- Protects the lower front edge of a quadcopter and its camera.
- Datum: craft centre, nose toward -y, z = 0 on the bottom plate's upper face.
- The plate is 2.5 mm thick. Its nose is 32 mm wide and ends at y = -67.2.
- Two round posts, 5 mm across, rise from it at (±13, -64). The piece goes on from above, before the camera and the roof are fitted; the camera's mounts grip the same posts from z = 11.3 up.
- The camera lens reaches y = -70.1 at its furthest, and comes down to z = 5.5 when tilted low.
- Two upper bumpers, on the tops of the same posts, also reach y = -71.5, from z = 22 up. Together the three keep a flat obstacle off the lens.
- It must stay on through crashes, yet pull off by hand tools, with no extra hardware.
- Used on grass, gravel and concrete; 150 a year.

The front face has to meet an obstacle before the lens does. I put it at y = -71.5, 1.4 mm ahead. The body rises 5 mm, just under the lens at its lowest.

It is held by the two posts alone. The eyes are 4.9 mm, a push fit. PA12 is stiff, so each eye has a 1 mm slit that opens to the rear and lets it spring. I hold the bores between 4.76 and 4.97 mm, so they are always smaller than the post. At the widest the grip is slight, and its hold in a crash is to be tested.

A skirt 1.5 mm deep wraps the plate's nose with 0.2 mm of play, so a blow from the front or side meets the laminate's edge as well as the posts. The skirt is only 1.2 mm thick at the sides. A notch 7 mm wide divides the front.

Powder printing suits the number, and the piece is built skirt up with its bores upright, which keeps them round. Printing alone scatters a bore by some 0.2 mm either way, too much for the limits above, so the eyes are printed at 4.7 mm and reamed to 4.9 mm; the model shows them finished.

The model, in build123d:

```python
"""Lower bumper. Pushed down the front posts until it lies on the bottom plate, whose nose its skirt wraps."""

from build123d import *

SIDES = (-1, 1)
PRINT_PLAY = 0.2  # a side, between a print and what it slides over
PUSH_FIT = 0.1  # a thick printed eye is this much under its post
SLIT = 1
POST_D = 5
NOSE_POST = (13, -64)
WAIST = [(21, 7, 10), (29, 13.5, 4), (31.5, 20.5, 4)]  # one quarter of the plate's middle
CLAMP_END = [(18, 32.5, 4), (11, 33.5, 4), (6, 27, 6)]
NOSE_DECK = [(18.5, 32, 8), (15, 42, 12), (16, 56, 20), (16, 67.2, 3.2), (5, 67.2, 2), (3, 66, 2)]
BUMPER_FRONT = -71.5  # level with the two upper bumpers, 1.4 ahead of the lens at its furthest
BUMPER_W, BUMPER_REAR, BUMPER_R = 34.8, -60, 5
BUMPER_RISE, BUMPER_SKIRT, BUMPER_NOTCH = 5, 1.5, (7, 5.5)


def pair(x, y):
    return [(side * x, y) for side in SIDES]


def across_x(corners):
    """The other half of an outline that is symmetric about the x axis."""
    return [(x, -y, r) for x, y, r in reversed(corners)]


def across_y(corners):
    """The other half of an outline that is symmetric about the y axis."""
    return [(-x, y, r) for x, y, r in reversed(corners)]


def outline(corners):
    """A face from corners (x, y, radius)."""
    with BuildSketch(mode=Mode.PRIVATE) as face:
        Polygon(*[corner[:2] for corner in corners], align=None)
        for x, y, radius in corners:
            if radius:
                fillet(face.vertices().sort_by_distance((x, y, 0))[0], radius)
    return face.sketch


NOSE_POSTS = pair(*NOSE_POST)


def deck_outline(front, rear):
    half = across_x(WAIST + front) + WAIST + rear
    return outline(half + across_y(half))


half = [(BUMPER_NOTCH[0] / 2, BUMPER_FRONT + BUMPER_NOTCH[1], 0.5), (BUMPER_NOTCH[0] / 2, BUMPER_FRONT, 1),
        (BUMPER_W / 2, BUMPER_FRONT, BUMPER_R), (BUMPER_W / 2, BUMPER_REAR, 1)]
with BuildPart() as bumper:
    with BuildSketch(Plane.XY.offset(-BUMPER_SKIRT)):
        add(outline(half + across_y(half)))
    extrude(amount=BUMPER_SKIRT + BUMPER_RISE)
    with BuildSketch():
        offset(deck_outline(NOSE_DECK, CLAMP_END), amount=PRINT_PLAY)
    extrude(amount=-BUMPER_SKIRT, mode=Mode.SUBTRACT)
    with BuildSketch(), Locations(*NOSE_POSTS):
        Circle((POST_D - PUSH_FIT) / 2)
        Rectangle(SLIT, POST_D, align=(Align.CENTER, Align.MIN))  # behind the post
    extrude(amount=BUMPER_RISE, mode=Mode.SUBTRACT)

result = bumper.part
```
